- Locks the focus ring of a small telescope. It travels round with the ring and presses on a barrel inside that does not turn.
- Ring wall: 57 mm outside, 51.8 mm bore, with a radial M3 x 0.5 hole through it.
- Barrel: 51.4 mm outside, hard-anodised aluminium, 1 mm thick. It must not be scored.
- Room round the hole's axis on the ring's surface: scale ticks begin 5 mm away on both sides. Behind, a ribbed grip starts to rise 3 mm away and reaches 59.5 mm diameter.
- Two fingertips give about 0.09 N m; some 150 N on the barrel is wanted.
- Used in the dark, in dew and frost.
- 1,500 a year.

The knob has to fit between the ticks and the grip, yet be found in the dark. At 4.5 mm across it reaches 2.25 mm from its axis, inside the 3 mm available. Its 24 straight knurl teeth give the fingertips hold.

The shank is 4 mm long. With the end on the barrel, the knob's underside is 25.7 + 4 = 29.7 mm from the telescope's axis. That is 1.2 mm clear of the ring, so the knob never seats before the screw locks. It also puts almost all of the knob's 3 mm height above the grip's crest.

The ring's 2.6 mm wall engages about five turns. A 1 mm relief under the knob, 2.2 mm across, is the weakest section: 0.09 N m twists it to 16 x 90/(π x 2.2³) = 43 MPa.

C360 brass carries that easily and is softer than the barrel's hard coat, so the bare end can bear on it. The screw is turned from knurled rod and blackened.

CAD program (FreeCAD, mm):

```python
"""Lock screw."""

import FreeCAD as App
import Part
from FreeCAD import Vector

EDGE = 0.25
KNURL_DEPTH = 0.2
THREAD_D = 3
THREAD_END = 4
THREAD_PITCH = 0.5
THREAD_RELIEF = 1
LOCK_KNOB_D = 4.5
LOCK_KNOB_L = 3
LOCK_TEETH = 24

relief_d = THREAD_D - 1.6 * THREAD_PITCH

# The thread and the relief at its shoulder
thread = Part.makeCylinder(THREAD_D / 2, THREAD_END - THREAD_RELIEF)
thread = thread.makeChamfer(EDGE, [e for e in thread.Edges if e.BoundBox.ZMax < EDGE])
relief = Part.makeCylinder(
    relief_d / 2, THREAD_RELIEF, Vector(0, 0, THREAD_END - THREAD_RELIEF)
)

# The straight-knurled knob
knob_r = LOCK_KNOB_D / 2
groove = Part.Face(
    Part.makePolygon(
        [
            Vector(knob_r + KNURL_DEPTH, 0, THREAD_END),
            Vector(knob_r, KNURL_DEPTH, THREAD_END),
            Vector(knob_r - KNURL_DEPTH, 0, THREAD_END),
            Vector(knob_r, -KNURL_DEPTH, THREAD_END),
            Vector(knob_r + KNURL_DEPTH, 0, THREAD_END),
        ]
    )
).extrude(Vector(0, 0, LOCK_KNOB_L))
grooves = [
    groove.rotated(Vector(0, 0, 0), Vector(0, 0, 1), i * 360 / LOCK_TEETH)
    for i in range(LOCK_TEETH)
]
knob = Part.makeCylinder(knob_r, LOCK_KNOB_L, Vector(0, 0, THREAD_END))
knob = knob.makeChamfer(EDGE, [e for e in knob.Edges if isinstance(e.Curve, Part.Circle)])
knob = knob.cut(grooves)

result = thread.multiFuse([relief, knob]).removeSplitter()
Part.show(result)
```
